At each end of a lunar rover's battery, the last row of four parallel cells must be gathered into one power lead. The cells are 18650s, 21 mm apart, with nickel-plated steel ends that are laser welded. At a cell's positive end the flat top is 7.5 mm across and stands 0.3 mm above the can's rim, which is the negative pole; a self-adhesive insulating ring, 0.3 mm thick, covers that rim. The lead carries up to 10 A and is attached outside the pack's frame, whose edge lies 13 mm beyond the row's centre line; an insulating hood stands 24.5 mm from that line. The next row is 21 mm away on the other side and belongs to another voltage. Height is limited to 0.5 mm. Four are needed a year.

The shape follows the current: a bar along the row and a tab in its middle. I laser cut both in one piece from 0.5 mm stainless 304, which welds well to the cells' steel ends.

The bar is 75 × 12 mm, so it covers the middle of every cell's end and stays 6 mm to each side of the row's centre line, far from the next row. At the battery's positive end the strap crosses the cans' rims and would short the cells there, so the insulating rings must be in place before it is laid on, and the welds must stay on the 7.5 mm tops. The tab, also 12 mm wide, ends 24 mm from that line. That leaves 11 mm beyond the frame for the lead, just short of the hood.

The tab carries everything. Over 20 mm, with a section of 6 mm², it has 2.4 mΩ; 10 A lose 24 mV and about a quarter of a watt there, which is acceptable for short peaks. With the tab in the middle, the outer cells see only about 6 mV more drop than the inner ones, so the four share the load evenly. All corners have a 2 mm radius, also those at the tab's root.

CAD program (FreeCAD, mm):

```python
"""End strap."""

import FreeCAD as App
import Part
from FreeCAD import Vector

CELL_PITCH = 21
PARALLEL = 4
STRAP_T = 0.5
PACK_XS = [(k - (PARALLEL - 1) / 2) * CELL_PITCH for k in range(PARALLEL)]

STRAP_W, STRAP_TAB = PACK_XS[-1] - PACK_XS[0] + 12, 24

outline = Part.makePolygon([
    Vector(-STRAP_W / 2, -6, 0),
    Vector(STRAP_W / 2, -6, 0),
    Vector(STRAP_W / 2, 6, 0),
    Vector(6, 6, 0),
    Vector(6, STRAP_TAB, 0),
    Vector(-6, STRAP_TAB, 0),
    Vector(-6, 6, 0),
    Vector(-STRAP_W / 2, 6, 0),
    Vector(-STRAP_W / 2, -6, 0),
])
strap = Part.Face(outline).extrude(Vector(0, 0, STRAP_T))
corners = [e for e in strap.Edges if abs(e.CenterOfMass.z - STRAP_T / 2) < 1e-6]
strap = strap.makeFillet(2, corners)

result = strap
Part.show(result)
```
